Four quadcopter arms, 9 mm thick, meet at the centre of the craft and are held down by this plate. It also carries the posts of the upper deck and the circuit boards.

Requirements, in mm from the craft's centre (x left, y aft):

- M4 arm screws come from below at (±21.4, ±18) and (±56.7, ±47.6). Once the boards are in, no tool reaches them from above.
- Posts of 8 diameter stand on the plate at (±23.5, ±66) and (±55, ±63), each with an M3 screw from below.
- Four M3 screws for the boards stand up at (±46, ±35). The arms lie flat against the plate there.
- Foam pads, 20 x 12, are taped on at (±28.5, ±52).
- Each arm is levered upwards by 75 N at 307.5 from the centre.
- Low mass; insulating; no carbon laminate in stock.
- One per craft, 2,000 a year.

Since nobody can hold a nut on top, the eight arm screws need captive threads. The plate gets 6.4 mm holes for M4 press nuts that cut into the laminate. Phenolic laminate, 3 mm thick, insulates and is routed from sheet.

An arm's two screws stand 46 mm apart, so the lever puts 75 x (307.5 - 74) / 46 = 380 N on the inner one and 75 N more on the outer, which M4 screws bear easily. The outline follows the arms and posts and is waisted at the sides. That leaves 2.6 mm of laminate outside each outer nut hole, the spot to watch when nuts are pressed in.

The board screws sit over the arms, so their holes are countersunk from below and the heads lie flush. The post screws pass through plain 3.2 mm holes. Four windows take out mass between the screw groups, and the foam pads keep a full seat beside them.

The model, in FreeCAD:

```python
"""Clamp plate."""

import math
import FreeCAD as App
import Part
from FreeCAD import Vector

ARM_ANGLE = 40  # from the cross axis
CORNERS = {"front left": (1, -1), "front right": (-1, -1), "rear right": (-1, 1), "rear left": (1, 1)}
M3_CLEAR = 3.2
SUNK_D = 6.72  # ISO 10642 M3 head
PRESS_NUT_HOLE = 6.4
CLAMP_T = 3
OUTER_POST, INNER_POST = (55, 63), (23.5, 66)
CLAMP_EDGE = [(0, -79, 0), (50, -79, 12), (64, -70, 8), (65, -54, 12), (54, -22, 50), (54, 22, 50), (65, 54, 12), (64, 70, 8), (50, 79, 12), (0, 79, 0)]
CLAMP_WINDOWS = [(0, 47, 30, 44), (0, -47, 30, 44), (37, 0, 22, 24), (-37, 0, 22, 24)]
WINDOW_R = 3.5
ARM_SCREWS = (28, 74)  # from the centre
STACK = (46, 35)


def four(point):
    return [(sx * point[0], sy * point[1]) for sx, sy in CORNERS.values()]


def turned(point, angle):
    v = App.Rotation(Vector(0, 0, 1), angle).multVec(Vector(point[0], point[1], 0))
    return v.x, v.y


def rounded(corners):
    """A face through corners (x, y, radius)."""
    ends = []
    for before, (x, y, r), after in zip(corners[-1:] + corners[:-1], corners, corners[1:] + corners[:1]):
        p = Vector(x, y, 0)
        a = (Vector(before[0], before[1], 0) - p).normalize()
        b = (Vector(after[0], after[1], 0) - p).normalize()
        half = math.acos(max(-1, min(1, a.dot(b)))) / 2
        run = r / math.tan(half)
        ends.append((p + a * run, p + (a + b).normalize() * (r / math.sin(half) - r), p + b * run))
    edges = []
    for this, following in zip(ends, ends[1:] + ends[:1]):
        edges.append(Part.Arc(*this).toShape())
        edges.append(Part.LineSegment(this[-1], following[0]).toShape())
    return Part.Face(Part.Wire(edges))


def mirrored(corners):
    return [(-x, y, r) for x, y, r in reversed(corners)]


def symmetric(half):
    """A face from its left half, which starts and ends on the centre line."""
    return rounded(half[1:-1] + mirrored(half[1:-1]))


def window(x, y, width, length):
    return rounded([(x + sx * width / 2, y + sy * length / 2, WINDOW_R) for sx, sy in CORNERS.values()])


def hole(x, y, diameter):
    return Part.makeCylinder(diameter / 2, CLAMP_T + 2, Vector(x, y, -1))


ARM_SCREW_PLACES = [p for u in ARM_SCREWS for p in four(turned((u, 0), ARM_ANGLE))]

plate = symmetric(CLAMP_EDGE).extrude(Vector(0, 0, CLAMP_T))
cuts = [window(*w).extrude(Vector(0, 0, CLAMP_T)) for w in CLAMP_WINDOWS]
cuts += [hole(x, y, M3_CLEAR) for x, y in four(OUTER_POST) + four(INNER_POST)]
cuts += [hole(x, y, PRESS_NUT_HOLE) for x, y in ARM_SCREW_PLACES]
for x, y in four(STACK):
    cuts.append(hole(x, y, M3_CLEAR))
    # 90 degree countersink, open at the underside
    cuts.append(Part.makeCone(SUNK_D / 2, 0, SUNK_D / 2, Vector(x, y, 0)))
plate = plate.cut(cuts)

result = plate
Part.show(result)
```
